- Sliding pad between a moving table's skirt and the side of a hard-anodised aluminium tube; it takes up sideways play.
- Datum: the tube's side face. The skirt's inner face is 1 mm away.
- The skirt has a pocket 6 mm high and 3.7 mm deep. It is 102.5 mm long at its mouth, and its ends curve in with a radius of 8 mm to 89 mm at the floor.
- A flat spring, 5 mm wide and 96 mm long, lies behind the pad and presses with about 85 N.
- The pad must be able to give way 0.5 mm, and must stay in the pocket while the table is off the tube.
- Up to 1,000 mm/s, greased, 5 to 60 °C.
- 1,200 a year.

Acetal slides well on hard anodising and moulds cleanly, so the pad is one moulded strip, 98.6 by 5.8 by 2.5 mm.

Its length comes from the pocket's round ends. With its back 2.5 mm from the tube, it has 0.7 mm free at each end, and it can retreat 0.6 mm before it meets the curves.

Four pips, 1.6 mm across, make it 0.08 mm wider than the pocket. They hold it by friction during assembly, yet the spring can still move it. They stop 1 mm below the running face, so they stay inside the skirt.

Each end of the running face falls away by 0.8 mm over 3 mm, to ride onto the tube and over grease. Five cross grooves, 0.5 mm deep, store grease. The remaining face of about 510 mm² carries 85 N at 0.17 MPa.

The model, in FreeCAD:

```python
"""Side bearing. Its back lies on z = 0 and its running face, at z = 2.5, bears on the tube's side; y runs along the stroke."""

import FreeCAD as App
import Part
from FreeCAD import Vector

GAP = 1  # between table and tube
SIDE_POCKET_H = 6
SIDE_STRIP = (5.8, 2.5)
SIDE_STRIP_L = 98.6
PIP_D, PIP_PITCH, PIP_PRESS = 1.6, 60, 0.04  # four pips keep the side strip in its pocket
STRIP_LEAD = 3, 0.8  # length and depth of the lead-in
GREASE_PITCH, GREASE_GROOVE = 20, 0.5


def bearing_strip(width, thickness, length):
    """Its running face looks up, with grease grooves across it and a lead-in at each end."""
    run, drop = STRIP_LEAD
    points = [(-length / 2, 0), (length / 2, 0), (length / 2, thickness - drop), (length / 2 - run, thickness)]
    for i in (2, 1, 0, -1, -2):
        y = i * GREASE_PITCH
        points += [(y + GREASE_GROOVE, thickness), (y, thickness - GREASE_GROOVE), (y - GREASE_GROOVE, thickness)]
    points += [(run - length / 2, thickness), (-length / 2, thickness - drop)]
    section = Part.makePolygon([Vector(-width / 2, y, z) for y, z in points + points[:1]])
    return Part.Face(section).extrude(Vector(width, 0, 0))


body = bearing_strip(*SIDE_STRIP, SIDE_STRIP_L)
pip_x = (SIDE_POCKET_H + 2 * PIP_PRESS - PIP_D) / 2
pips = []
for y in (-PIP_PITCH / 2, PIP_PITCH / 2):
    pip = Part.makeCylinder(PIP_D / 2, SIDE_STRIP[1] - GAP, Vector(-pip_x, y, 0))
    pips += [pip, pip.rotated(Vector(0, 0, 0), Vector(0, 0, 1), 180)]

result = body.multiFuse(pips).removeSplitter()
Part.show(result)
```
